- Ends the upward travel of a ball nut on its 4 mm screw, 1 mm lead, without letting the nut jam. 1,800 a year.
- Datum: the screw's end face and axis. The end has an M2 thread, 5 mm deep, and a flat 1.48 mm from the axis that runs 0.85 mm down.
- The ball nut carries a dog, 0.75 mm high and 1.5 mm wide, from 2.1 mm radius outward. At the wanted stop the nut's top face is 1.0 mm below the datum, and the dog's striking flank lies on a line through the axis, square to the screw's flat.
- Round the part travels a tube of 7.5 mm bore.
- Above the datum, 1.9 mm is free when the drive is fully closed.
- Torque at the stop: 20 mN m from the motor, plus the rotor's momentum.

A nut that runs flat against a washer wedges on its thread, so the stop has to act round the axis. Under the washer I leave a dog 0.75 mm high whose flank lies on a line through the axis. At the stop it overlaps the nut's dog by 0.75 + 0.75 − 1.0 = 0.5 mm. One turn earlier the nut is 1 mm lower, and its dog comes under the washer's with 0.5 mm to spare. They lie over each other for a quarter turn, in which the nut rises 0.25 mm, so they part with 0.25 mm to spare.

The dog's inner face lies along the screw's flat with 0.02 mm of play. Tightening the M2 fastener can drag the washer up to 9° away from the flat, and a blow would then turn it back and loosen the fastener. So the washer is held against the flat, turned the way the nut strikes it, while the fastener is tightened; the blow then goes into the screw and does not turn the fastener. At 20 mN m the flanks meet with about 7 N.

The washer is 6.8 mm across, 0.35 mm a side clear of the tube, and 1.6 mm thick. A countersink sinks the screw head flush, which leaves 0.3 mm above it when the drive is closed. It is turned from 303, then milled down round the dog.

CAD program (CadQuery, mm):

```python
"""Stop washer."""

import cadquery as cq

CLEAR = {1.6: 1.8, 2: 2.4, 2.5: 2.9, 3: 3.4, 4: 4.5}
SUNK_HEAD = 2.24  # ISO 10642: head over thread diameter
STOP_D = 6.8
STOP_T = 1.6
DOG_H = 0.75
TIP_FLAT = 1.5


def dog(inner, low, high):
    """A dog of the upper stop, out from x = inner and between two values of y; y = 0 is the flank that strikes."""
    disc = cq.Workplane("XY").circle(STOP_D / 2).extrude(-DOG_H)
    return (
        cq.Workplane("XY")
        .polyline([(inner, low), (STOP_D, low), (STOP_D, high), (inner, high)])
        .close()
        .extrude(-DOG_H)
        .intersect(disc)
    )


washer = (
    cq.Workplane("XY")
    .circle(STOP_D / 2)
    .extrude(STOP_T)
    .union(dog(TIP_FLAT, 0, STOP_D))
    .faces(">Z")
    .workplane(origin=(0, 0, STOP_T))
    .cskHole(CLEAR[2], 2 * SUNK_HEAD, 90)
)

result = washer
```
